- Keeps fan draught off open sample tubes. The tube collector fills x 46 to 386, y up to 605.
- Datum: middle of the cabinet's front edge on the bench; x right, y back, z up.
- A bulkhead's right face at x 38, y 215 to 657, has M4 threads at (y 227, 635; z 200).
- Floor top z 18; M4 screws rise at (26, 100), (170, 638), (340, 638).
- Above: frame underside z 263.5 out to x 260 from y 215; elsewhere skin at z 266.5, sloping 40° down to y 1.5, z 117.3, with an inside radius of 40 at the bend between roof and slope. Right wall x 388.5, with a floor rim inside it to x 386.3, z 36.
- That skin slides on from the front afterwards.
- Passing x 38: 13 mm screw head (444, 150), 8 mm sensor (483, 90), cables in 20 mm bushings (195, 245), (585, 140).
- Passing behind: a bushed hose (x 250, z 62), twelve thin tubes (x 126 to 148, z 257).
- No load; 120 a year.

Nothing pushes on this wall, so 1.5 mm aluminium is enough and needs no coating. It is laser-cut and bent into an L seen from above: one leg lies on the bulkhead, the other crosses behind the collector at y 650.

The edges are to stay 1.5 mm from frame, roof and side wall, so that the skin slides on without scraping. If the front leg's slope ran straight up to its top edge, the corner there, at y 176, z 262, would have only 0.4 mm to the rounded bend between roof and slope. That corner is therefore cut off in a straight line from y 169, z 255.9 to y 179, z 262, which gives it the 1.5 mm. The little air that passes such a gap is acceptable. A notch in the lower right corner clears the floor's rim.

Each leg has a foot folded from its lower edge, with self-clinching nuts for the screws that rise through the floor. The feet are bent first and the long corner last.

Screw head and sensor pass 16 mm holes. The tubes pass through a 32 mm wide notch in the top edge.

CAD program (build123d, mm):

```python
"""Bay partition."""

from math import cos, radians, sin, tan
from build123d import *

BASE_W = 780
FOOT_H = 16
CREASE_Z = 118
DECK_Z = 268
SLOPE = 40
SKIN_T, CHASSIS_T, FRAME_T, BEND_R = 1.5, 2, 3, 2
TOWER_Y = 675
BAY_X = 232
BAY_W = 250
RIM_H, FLANGE = 20, 20
FRAME_W = 520
FRAME_Y = 215
BULKHEAD_X, BULKHEAD_END = 36, TOWER_Y - 18
PARTITION_Y, PARTITION_GAP, BUSHING = 650, 1.5, (20, 15, 24)  # keeps the fans' draught off the open samples
PIVOT_Y = 505
PIVOT_Z = 287
TILT = 30
ARC_R = 130
ARC_END = 48
TRUNNION_OFF = 48
TILT_SCREW = (25, 184)
THREAD = {2.5: (0.45, 2.9, 2, 4.5), 3: (0.5, 3.4, 2.5, 5.5), 4: (0.7, 4.5, 3, 7), 5: (0.8, 5.5, 4, 8.5), 6: (1, 6.6, 5, 10), 8: (1.25, 9, 6, 13)}
CLINCH = {3: (4.2, 6.3, 1.5), 4: (5.4, 7.9, 2), 5: (6.4, 8.7, 2)}
X, Y, Z = Vector(1, 0, 0), Vector(0, 1, 0), Vector(0, 0, 1)
ADD = Mode.ADD
CUT = Mode.SUBTRACT


def span(size, middle=0):
    return middle - size / 2, middle + size / 2


def grid(xs, ys, zs):
    """All points with these coordinates; each of the three is a number or several."""
    xs, ys, zs = ([v] if isinstance(v, (int, float)) else v for v in (xs, ys, zs))
    return [Vector(x, y, z) for x in xs for y in ys for z in zs]


def on_arc(angle, radius=ARC_R):
    """A point of the tilt arm's circle, so many degrees below the pivot's level."""
    return Vector(0, PIVOT_Y - radius * cos(radians(angle)), PIVOT_Z - radius * sin(radians(angle)))


INNER_X, FLOOR_Z, FRAME_Z = BASE_W / 2 - SKIN_T, FOOT_H + CHASSIS_T, DECK_Z - SKIN_T
BAY = span(BAY_W, BAY_X)
CLEVIS = on_arc(ARC_END)
PUSH_LEAN = ARC_END - TILT / 2
PUSH_WAY = Vector(0, -sin(radians(PUSH_LEAN)), cos(radians(PUSH_LEAN)))
PUSH = 2 * ARC_R * sin(radians(TILT / 2))
TRUNNION = CLEVIS - PUSH_WAY * TRUNNION_OFF
BULKHEAD_AT = (-BULKHEAD_X, BULKHEAD_X + CHASSIS_T)
PARTITION_X = BULKHEAD_AT[1]
PARTITION_SCREWS = grid(PARTITION_X + SKIN_T, (FRAME_Y + 12, BULKHEAD_END - 22), 200)
PARTITION_FEET = grid(PARTITION_X - 12, 100, FOOT_H) + grid((170, 340), PARTITION_Y - 12, FOOT_H)
CABLE_HOLES, HOSE_HOLE = [Vector(PARTITION_X + SKIN_T, y, z) for y, z in ((FRAME_Y - 20, 245), (585, 140))], Vector(250, PARTITION_Y, 62)
TILT_SENSORS = [CLEVIS - PUSH_WAY * (TILT_SCREW[1] - push) for push in (1, PUSH - 3)]  # they watch the screw's tail
WINDOW_X = 137


def outline(*corners):
    """A sketch through corners (u, v) or (u, v, radius)."""
    with BuildSketch() as sketch:
        Polygon(*[c[:2] for c in corners], align=None)
        for u, v, *radius in corners:
            if radius and radius[0]:
                fillet(sketch.vertices().sort_by_distance((u, v, 0))[0], radius[0])
    return sketch.sketch


def window(us, vs, radius=0):
    return outline((us[0], vs[0], radius), (us[1], vs[0], radius), (us[1], vs[1], radius), (us[0], vs[1], radius))


def faces_of(line, t):
    """Both faces of a bent sheet: the line itself, and its offset by t to the right. A corner's third number is its inside radius."""
    ways = [(Vector(b[:2]) - Vector(a[:2])).normalized() for a, b in zip(line, line[1:])]
    near, far = [], []
    for corner, a, b in zip(line, ways[:1] + ways, ways + ways[-1:]):
        off = Vector(corner[:2]) + (a + b).cross(Z) * (t / (1 + a.dot(b)))
        radii = (0, 0) if a is b else (corner[2] + t, corner[2])[:: 1 if a.cross(b).Z < 0 else -1]
        near.append((*corner[:2], radii[0]))
        far.append((off.X, off.Y, radii[1]))
    return near, far


def folded(line, t):
    near, far = faces_of(line, t)
    return outline(*near, *far[::-1])


def prism(sketch, axis, reach, mode=ADD):
    """Extrudes a sketch along X (drawn in y, z), Y (in x, z) or Z (in x, y) between two coordinates."""
    plane = Plane.YZ if axis is X else Plane.XZ if axis is Y else Plane.XY
    extrude(Pos(axis * min(reach)) * (plane * sketch), abs(reach[1] - reach[0]), axis, mode=mode)


def slab(xs, ys, zs, radius=0, mode=ADD):
    prism(window(sorted(xs), sorted(ys), radius), Z, zs, mode)


def along(point, way):
    return Location(Plane(point, z_dir=way))


def rods(d, points, way, length, mode=ADD):
    with Locations(*[along(p, way) for p in (points if isinstance(points, list) else [points])]):
        Cylinder(d / 2, length, align=(Align.CENTER, Align.CENTER, Align.MIN), mode=mode)


def holes(d, points, way, depth):
    rods(d, points, way, depth, CUT)


def clear(m, points, way, depth):
    holes(THREAD[m][1], points, way, depth)


def clinched(m, points, way, depth):
    """Holes for self-clinching nuts."""
    holes(CLINCH[m][0], points, way, depth)


def level(points, z):
    return [Vector(p.X, p.Y, z) for p in points]


with BuildPart() as partition:
    front, right, gap = 8, INNER_X - PARTITION_GAP, PARTITION_GAP
    top, low, side, back = FRAME_Z - gap, FLOOR_Z + 6, (PARTITION_X, PARTITION_X + SKIN_T), (PARTITION_Y, PARTITION_Y + SKIN_T)
    knee, under = CREASE_Z - (SKIN_T + gap) / cos(radians(SLOPE)), top - FRAME_T
    prism(folded([(side[0], front), (side[0], back[1], BEND_R), (right, back[1])], SKIN_T), Z, (FLOOR_Z + 1, top))
    prism(outline((0, knee), (169, knee + 169 * tan(radians(SLOPE))), (179, under), (179, top), (0, top)), X, side, CUT)  # from y 169 it keeps clear of the skin's rounded bend
    slab((0, FRAME_W / 2 + gap), (FRAME_Y - 40, back[1]), (under, top), mode=CUT)
    slab((right - 8, right), back, (FLOOR_Z, FOOT_H + RIM_H + gap), mode=CUT)
    # feet
    slab(side, (front, FRAME_Y - 5), (FLOOR_Z, low), mode=CUT)
    prism(folded([(side[1], low), (side[1], FLOOR_Z, BEND_R), (side[0] - FLANGE, FLOOR_Z)], SKIN_T), Y, (front + 5, FRAME_Y - 10))
    slab((BAY[0], right), back, (FLOOR_Z, low), mode=CUT)
    prism(folded([(back[1], low), (back[1], FLOOR_Z, BEND_R), (back[0] - FLANGE, FLOOR_Z)], SKIN_T), X, (BAY[0] + 5, right - 13))
    clinched(4, level(PARTITION_FEET, FLOOR_Z), Z, SKIN_T)
    clear(4, PARTITION_SCREWS, -X, SKIN_T)
    holes(16, [p + X * side[0] for p in (TRUNNION, TILT_SENSORS[1])], X, SKIN_T)
    holes(BUSHING[0], CABLE_HOLES, -X, SKIN_T)
    holes(BUSHING[0], HOSE_HOLE, Y, SKIN_T)
    prism(window(span(32, WINDOW_X), (under - 9, top + 9), 4), Y, back, CUT)  # for the needle lines

result = partition.part
```
